A pump motor hangs by its top face from this part, inside a sheet-metal hanger open at the front and sides. Datum: motor axis and the motor's top face; y is rearward.

- Motor: four M4 threads at (±11, ±11), screws from above. It weighs 0.37 kg, and its torque peaks at 3 N m.
- The hanger's back has its inner face at y = 48 and M4 screws at x = ±38, 16 mm up.
- The hanger's front tab has its inner face at y = -51 and M4 screws at x = 0, 25 and 37 mm up. These screws also hold a camera.
- Two posts stand below at (±47, -44), with M4 threads.
- All screws through the hanger come from outside; nobody can hold a nut inside.
- The hanger is 106 mm wide and leaves 60 mm of height above the datum.
- It works in spray. One per aircraft, 100 a year.

Besides carrying the motor, this part can brace the hanger, because it touches both back and front. I therefore fold it up at both ends: a 106 mm wide flange behind and a 22 mm wide tab in front. Screwed to both, it ties the hanger's open side shut.

The loads are small. 3 N m on four screws at 15.6 mm radius is 48 N each. The sheet is 2.28 mm 5052-H32, laser-cut and folded with a bend radius of one thickness. Notches beside the front tab's root keep the bend from tearing into the flat.

Four M4 clinch nuts, two in each upright, take the screws from outside, so no hand is needed within. The front tab ends 44 mm above the datum, 7 mm above its upper nut, since an M4 clinch nut needs 6.9 mm to the edge. A tab 1 mm shorter would miss that by 0.9 mm, and its edge could bulge and the nut hold less. Motor and posts hang on screws through plain 4.5 mm holes from above.

The part in FreeCAD (millimetres):

```python
"""Motor shelf."""

import FreeCAD as App
import Part
from FreeCAD import Vector

Y = Vector(0, 1, 0)
Z = Vector(0, 0, 1)
BOTH = (-1, 1)
THICK_SHEET = 2.28
CLEAR = {3: 3.4, 4: 4.5, 5: 5.5, 6: 6.6}


def flange(at, out, up, width, length, t, corner=3):
    """A bend of one thickness' radius and its leg. at: the middle of the sheet's edge, on the side that it folds to."""
    along = out.cross(up)
    half = along * (width / 2)

    edge = [at - half, at + half, at + half - up * t, at - half - up * t]
    bend = Part.Face(Part.makePolygon(edge + edge[:1])).revolve(at + up * t, along, 90)

    foot = at + (out + up) * t
    outline = [foot - half, foot + half, foot + half + up * length, foot - half + up * length]
    leg = Part.Face(Part.makePolygon(outline + outline[:1])).extrude(out * t)
    corners = [
        e for e in leg.Edges
        if abs(e.Length - t) < 1e-6 and (e.CenterOfMass - foot).dot(up) > length / 2
    ]
    return [bend, leg.makeFillet(corner, corners)]


def grid(x, y):
    return [(a * x, b * y) for a in BOTH for b in BOTH]


CLINCH_HOLE = {3: 4.2, 4: 5.4}
HANGER_HALF, HANGER_BACK, HANGER_FRONT, HANGER_FLOOR = 53, 48, -51, 371
POST_LENGTH = 90
POSTS = [(side * 47, -44) for side in BOTH]
SHELF_Z = HANGER_FLOOR + POST_LENGTH
SHELF_SCREWS = [(side * 38, SHELF_Z + 16) for side in BOTH]
PUMP_MOTOR_SCREWS = grid(11, 11)
CAMERA_SCREWS = (486, 498)
SHELF_JOINTS = [(Vector(x, HANGER_BACK, z), -Y) for x, z in SHELF_SCREWS] + [(Vector(0, HANGER_FRONT, z), Y) for z in CAMERA_SCREWS]

t = THICK_SHEET
plate = Part.makeBox(2 * HANGER_HALF, HANGER_BACK - 2 * t - (HANGER_FRONT + 0.5), t, Vector(-HANGER_HALF, HANGER_FRONT + 0.5, 0))
plate = plate.cut(Part.makeBox(30, 2 * t, t, Vector(-15, HANGER_FRONT, 0)))

# an M4 clinch nut needs 6.9 to the edge
front = flange(Vector(0, HANGER_FRONT + 2 * t, t), -Y, Z, 22, CAMERA_SCREWS[1] + 7 - SHELF_Z - 2 * t, t)
back = flange(Vector(0, HANGER_BACK - 2 * t, t), Y, Z, 2 * HANGER_HALF, 19, t)
shelf = plate.multiFuse(front + back).removeSplitter()

holes = [Part.makeCylinder(CLEAR[4] / 2, t, Vector(x, y, 0)) for x, y in PUMP_MOTOR_SCREWS + POSTS]
nuts = [Part.makeCylinder(CLINCH_HOLE[4] / 2, t, at - Z * SHELF_Z, way) for at, way in SHELF_JOINTS]
shelf = shelf.cut(holes + nuts)

result = shelf
Part.show(result)
```
